This is the upper half of a home robot's flipper, the side that people see and children grab. One design serves left and right.

Datum: the centre of the flipper's ball-shaped root; y runs out along the blade, z up.
- The root turns in a round socket of radius 46, with an even, narrow gap.
- The lower half meets it at z = 0. The joint's half-widths are 42 at y 54, 35 at y 97 and 14 at y 128; the tip is at y 134.
- A steel shaft lies along x, with flats at z ±3 and 3 mm cross holes at x ±33.5. A potentiometer, the bearings and a gear fill x −25 to +27 round it.
- A lens below is held by screws that come up at y 85 and 109.
- The root is open toward the body from y −14; its edge there meets a stop.
- At most 1 N m passes to the shaft. No screw may show on top.
- 300 a year.

A white surface that hands touch should come finished from the tool. Printed nylon would need filling and painting 300 times a year, so I mould it in ABS; being symmetrical, one tool serves both sides.

- The ball has a radius of 44.5 mm, which leaves 1.5 mm in the socket at any angle. The blade blends into it.
- The wall is 2.5 mm. Two 6 mm bosses come down to z = 3 and press on the shaft's flats. A rib ties each to the ball's side; it is 1.2 mm thick at its edge and 1.5 where it meets the wall, 60% of the wall, so that it leaves no sink mark.
- Two more bosses reach the joint at y 85 and 109, for the lens's screws.
- All four have blind 2.4 mm pilot holes, so every screw enters from below and the top stays clean.
- At the foot the bosses' own walls are 2.1 to 2.3 mm thick, about nine tenths of the wall, where 60% is the usual limit. On the full wall the lens screws' two would leave sink marks on top: the plastic would be 2.5 + 2.3² / (4 × 2.5) = 3.0 mm thick there. So the wall is thinned from inside by 0.7 mm, to 1.8, over their pilot holes and in a ring 2 mm wide round each foot. That makes it 1.8 + 2.3² / (4 × 1.8) = 2.5 mm, no thicker than the wall beside it.
- The shaft's two bosses keep the full wall, for strength. They will mark the ball, but out of sight: the marks lie up to 31 mm above the shaft's axis and 3 mm outward of it, so with the blade down on its stop, at 28 degrees, they come out to 31 × sin 28° + 3 × cos 28° = 17 mm, and the socket covers the ball to 19.
- The open rear edge leans by 3 degrees, so the tool's faces part there without rubbing.

CAD program (build123d, mm):

```python
"""Flipper top. Two bosses press on the shaft's flats, each tied to the ball by a rib; two more take the lens's screws."""

import functools
import math
from build123d import *

FAR = 400  # clears the whole body
BALL_R = 44.5
BALL_BACK = -14
FLIPPER_WALL = 2.5
FLIPPER_BLEND = 10
BLADE = [(14, 33, 25), (34, 38, 27), (54, 42, 29.5), (75, 41, 28), (97, 35, 23), (115, 25, 16), (128, 14, 9), (134, 4.5, 3)]
LENS_Z = -6
CLAMPS_AT = [(-33.5, 0), (33.5, 0)]
LENS_SCREWS = [(0, 85), (0, 109)]
BOSS_D = 6
PILOT_D = 2.4
RIB = 1.2
BOSS_DRAFT = 0.6
THIN_WALL = 1.8  # at the feet of the lens screws' bosses, against sink marks on top
THIN_D = 11  # leaves a ring 2 wide round each foot
SHUT_OFF = 3
SHAFT_FLATS = 6


def cos(degrees):
    return math.cos(math.radians(degrees))


def sin(degrees):
    return math.sin(math.radians(degrees))


def span(x=(-FAR, FAR), y=(-FAR, FAR), z=(-FAR, 3 * FAR)):
    """The block between these limits."""
    return Solid.make_box(x[1] - x[0], y[1] - y[0], z[1] - z[0], Plane((x[0], y[0], z[0])))


@functools.cache
def blade(inset):
    rings = [Plane((0, y - inset * (y / BLADE[-1][0]) ** 4, 0), (1, 0, 0), (0, 1, 0)) * Edge.make_ellipse(width - inset, height - inset) for y, width, height in BLADE]
    return Solid.make_loft([Wire([ring]) for ring in rings])


def ball(r):
    return Solid.make_sphere(r, Plane((0, 0, 0), (0, -1, 0), (0, 0, 1)))


@functools.cache
def blended(inset):
    whole = blade(inset).fuse(ball(BALL_R - inset))
    return whole.fillet(FLIPPER_BLEND + inset, [edge for edge in whole.faces().filter_by(GeomType.SPHERE).edges() if edge.bounding_box().min.Y > 0])


@functools.cache
def flipper_form(side, inset=0):
    """The ball that fills the shoulder, with the blade: above the parting (1), or below it down to the lens (-1)."""
    with BuildPart() as form:
        add(blended(inset) & span(z=(0, FAR) if side > 0 else (LENS_Z + inset, 0)))
        if side < 0:
            add(ball(BALL_R - inset) & span(z=(-FAR, LENS_Z + inset)))
        split(bisect_by=Plane((0, BALL_BACK - inset, 0), z_dir=(0, cos(SHUT_OFF), -side * sin(SHUT_OFF))))
    return form.part


def peg(at, d, start, side, draft=BOSS_DRAFT):
    """From this height outward, growing by its draft."""
    return Solid.make_cone(d / 2, d / 2 + BALL_R * sin(draft), BALL_R, Plane((*at, start), z_dir=(0, 0, side)))


def web(at, width, start, side):
    """A peg drawn out sideways through the ball's wall."""
    with BuildSketch(Plane((1.5 * at[0], at[1], start), (1, 0, 0), (0, 0, side))) as slot:
        SlotCenterToCenter(abs(at[0]), width)
    return Solid.extrude_taper(slot.sketch.face(), (0, 0, side * BALL_R), -BOSS_DRAFT)


with BuildPart() as top:
    add(flipper_form(1))
    add(flipper_form(1, FLIPPER_WALL), mode=Mode.SUBTRACT)
    add([peg(at, THIN_D, 0, 1, -BOSS_DRAFT) & blade(THIN_WALL) for at in LENS_SCREWS], mode=Mode.SUBTRACT)
    bosses = [peg(at, BOSS_D, SHAFT_FLATS / 2, 1) for at in CLAMPS_AT] + [web(at, RIB, SHAFT_FLATS, 1) for at in CLAMPS_AT] + [peg(at, BOSS_D, 0, 1) for at in LENS_SCREWS]
    add([boss & flipper_form(1, FLIPPER_WALL / 2) for boss in bosses])
    add([peg(at, PILOT_D, 0, 1, -BOSS_DRAFT) & flipper_form(1, FLIPPER_WALL) for at in CLAMPS_AT], mode=Mode.SUBTRACT)
    add([peg(at, PILOT_D, 0, 1, -BOSS_DRAFT) & blade(THIN_WALL) for at in LENS_SCREWS], mode=Mode.SUBTRACT)

result = top.part
```
